Four of these posts hold the load deck of a small classroom robot above its chassis, standing on a 64 mm square. The facing surfaces of chassis and deck are 40 mm apart; each is 1.5 mm sheet with a 4.5 mm hole, and an M4 × 8 screw comes through it into the post's end. The deck's two sides bend down, with a 1.5 mm inside radius, from 2.8 mm outboard of the posts' axes. Pupils may hold the loaded robot sideways by the deck, which puts up to 6 N across one post, and they assemble it themselves with hand tools. The shop needs 12,000 a year for indoor use.

Pupils will tighten and undo these screws often, so I want metal threads and something to hold while turning. Hexagon bar of 11SMn30, an unleaded free-cutting steel, 6 mm across flats, gives both. C360 brass cuts freely too, but it holds about 3% lead, and pupils will handle these posts bare. The bar's flats need no machining: each post is sawn, faced to 40 mm, turned back at the corners, drilled and tapped at both ends, then tumbled and zinc-plated 5 µm thick against rust. The zinc can take 0.02 mm off the thread's pitch diameter, so I tap to 6G, which is 0.022 mm wider than 6H.

The screw loses 1.5 mm in the sheet and reaches 6.5 mm into the post. I tap 8 mm and drill 11 mm, so the screw clamps before it runs out of thread and the tap has room for chips. About 16 mm stays solid in the middle.

Around the M4 thread at least 1 mm of metal remains at the flats, behind the turned-back ends. With 6 N across the far end the moment is 240 N mm, which gives about 13 MPa in the full hexagon where it is bored. Both ends are alike, so a post cannot be fitted upside down.

Both ends are turned back at 45° to a 5.5 mm circle, so that they lie flat under the deck. The hexagon's full corners would reach 3.46 mm from the axis, and one that points outboard would meet the deck's bend about 0.16 mm too soon. The circle reaches 2.75 mm and stays inboard of the bend; pushed 0.25 mm outboard, as far as the screw's hole allows, it rides up by less than 0.02 mm. A ring 0.5 mm wide still bears on the sheet round the hole. At the very end 0.75 mm is left round the thread, where the 240 N mm gives about 20 MPa, still little for the steel.

CAD program (CadQuery, mm):

```python
"""Pillar, of 11SMn30 hexagon bar, zinc-plated."""

import math

import cadquery as cq

PILLAR_L, PILLAR_AF, PILLAR_THREAD, PILLAR_DRILLED = 40, 6, 8, 11
PILLAR_END_D = 5.5  # stays inboard of the deck's bend

pillar = cq.Workplane("XY").polygon(6, PILLAR_AF / math.cos(math.pi / 6)).extrude(PILLAR_L)

# M4 in both, and their corners turned back at 45 degrees
end = (
    cq.Workplane("XZ")
    .polyline([(PILLAR_END_D / 2, 0), (PILLAR_END_D / 2 + 1, 0), (PILLAR_END_D / 2 + 1, 1)])
    .close()
    .polyline([(0, 0), (2, 0), (2, PILLAR_THREAD), (1.65, PILLAR_THREAD), (1.65, PILLAR_DRILLED), (0, PILLAR_DRILLED + 1)])
    .close()
    .revolve(360, (0, 0), (0, 1))
)
pillar = pillar.cut(end).cut(end.mirror("XY", (0, 0, PILLAR_L / 2)))

result = pillar
```
